- Carries oil from a hand pump's top cap to an elbow over a drip tray.
- Datum: the cap's port face, level, on the port's axis. The port is tapped M20 x 1.5 to 28.5 mm deep; its top 4.5 mm is opened to 21.7 mm for an O-ring of 2.5 mm cord and a 1.3 mm back-up ring.
- A lock nut 6 mm high clamps on the port face. The user loosens it to aim the spout, anywhere over 245°.
- Elbow: takes 20 mm of M20 x 1.5 thread and turns the flow through 90°. Its outlet's middle lies about 22 mm further out than the tube's end, and the outlet's lowest edge, where drips hang, about 9 mm.
- Tray: centre 218 mm out when set for use, inside radius 82 mm, floor 340 mm below the datum. Cans 350 mm tall stand on it, and drips must land inside the rim.
- Flow: about 0.3 L/s of oil up to 150 mm²/s.
- 8,000 a year.

A bent steel tube is the simplest way over the can. I use S235, 20 x 2.5 mm: the M20 thread is cut straight into it, and the 15 mm bore costs about 8 kPa with the thickest oil.

It rises 73 mm, bends 70° on a 50 mm radius and runs 107 mm on. That puts its end about 131 mm above the port face and 133 mm out. The middle of the elbow's outlet is then some 155 mm out and its lowest edge some 142 mm, so drips fall about 76 mm short of the tray's centre, only some 6 mm inside the rim.

The lower thread is 36 mm long, for port and lock nut. In it a waist, 17.7 mm across and 6 mm long, holds the O-ring at 20% squeeze. The seal room is only 4.5 mm deep, so the waist still faces it when the spout is turned and climbs up to 0.9 mm on its thread. The wall there is 1.35 mm. The tube is threaded, bent, milled at the waist and zinc plated.

The model, in CadQuery:

```python
"""Spout. Its lock nut sets the direction and shuts the seal in at the waist.

The origin is the middle of the tube's lower end, 25.5 mm below the port face.
"""

import math

import cadquery as cq

TUBE_D = 20
TUBE_WALL = 2.5
TUBE_IN = 20
WAIST_D = 17.7
WAIST_L = 6
SPOUT_RISE = 73
SPOUT_BEND = 70
SPOUT_R = 50
SPOUT_RUN = 107

bend = math.radians(SPOUT_BEND)
spout_path = (
    cq.Workplane("XZ")
    .moveTo(0, 0)
    .lineTo(0, SPOUT_RISE)
    .threePointArc(
        (
            SPOUT_R * (1 - math.cos(bend / 2)),
            SPOUT_RISE + SPOUT_R * math.sin(bend / 2),
        ),
        (
            SPOUT_R * (1 - math.cos(bend)),
            SPOUT_RISE + SPOUT_R * math.sin(bend),
        ),
    )
    .line(SPOUT_RUN * math.sin(bend), SPOUT_RUN * math.cos(bend))
)

waist = (
    cq.Workplane("XY", origin=(0, 0, TUBE_IN))
    .circle((TUBE_D + 1) / 2)
    .circle(WAIST_D / 2)
    .extrude(WAIST_L)
)

spout = (
    cq.Workplane("XY")
    .circle(TUBE_D / 2)
    .circle(TUBE_D / 2 - TUBE_WALL)
    .sweep(spout_path)
    .cut(waist)
)

result = spout
```
